- Keeps air from escaping where a tube enters the cap of a gripper's finger.
- Datum: the bolt's axis, on the end face of a metal spacer. That face is 31 × 18 mm with round ends, centred on the bolt and on the tube 13 mm beside it, and its rim is bevelled by 0.5 mm. Two voids open in it, above and below a web of 1.5 mm. They reach 10.5 mm from the bolt's axis toward the tube, and leave a skin of 1.5 mm and, round the tube, a ring 11.2 mm across.
- The tube is 8 mm across. Round the bolt is a sleeve of 9 mm, which sets the gap between spacer and cap at 1.6 mm.
- The cap's air chamber opens toward the spacer: 8.4 mm wide, from 4.2 mm above the tube's axis to 7.2 mm below. A wall of 2 mm parts it from the chamber round the bolt, which need not be sealed and is open to the outside.
- 0.7 bar or vacuum, switched at every loaf.
- Clean air, wiped outside; 12,000 a year.

The gap is fixed by metal, so thickness alone sets the squeeze. A 2 mm sheet in 1.6 mm is pressed by a fifth wherever metal backs it, enough for 0.7 bar and for vacuum, and no fitter can overtighten it.

Its outline repeats the spacer's end, 31 × 18 mm. That covers the mouth of the air chamber with 1.5 mm or more to spare all round, of which the spacer's bevel leaves at least 1 mm to press on. The wall between the cap's two chambers needs metal behind it too. With voids that reach 10.5 mm from the bolt's axis, one lies behind that wall below the tube: for 3.8 mm nothing presses the rubber on it, and air escapes by the bolt. So the spacer's designer is asked to end both voids 6.5 mm from the bolt's axis. The wall begins at 6.8 mm, so metal then backs all of it, and the gasket stays a plain flat sheet. The hole for the tube is 7.6 mm, so the rubber grips the tube and no air creeps along it into the spacer. The hole for the sleeve is 9.2 mm and loose, because nothing is sealed there and the sleeve must slide through at assembly.

EPDM keeps its spring under lasting pressure and bears wet cleaning. A flat shape like this is cut from sheet on a steel-rule die, which costs little.

The part in CadQuery (millimetres):

```python
"""Arm gasket."""

import cadquery as cq

CLEARANCE = {2: 2.4, 2.5: 2.9, 3: 3.4, 4: 4.5, 5: 5.5, 6: 6.6, 8: 9}
AIR_OFFSET = 13
ARM_D = 18
ARM_GASKET = 2
ARM_PLAY = 0.2
AIR_TUBE_D = 8
SLEEVE_D = 9


def arm_section(bolt_bore=CLEARANCE[5], tube_bore=AIR_TUBE_D + ARM_PLAY):
    """Section of a gripper arm: one bore for the bolt and one for the air tube."""
    return (
        cq.Workplane("XY")
        .moveTo(AIR_OFFSET / 2, 0)
        .slot2D(AIR_OFFSET + ARM_D, ARM_D)
        .moveTo(0, 0)
        .circle(bolt_bore / 2)
        .moveTo(AIR_OFFSET, 0)
        .circle(tube_bore / 2)
    )


def make_arm_gasket():
    """Tight on the air tube, and squeezed against the cap."""
    return arm_section(SLEEVE_D + ARM_PLAY, AIR_TUBE_D - 0.4).extrude(ARM_GASKET)


result = make_arm_gasket()
```
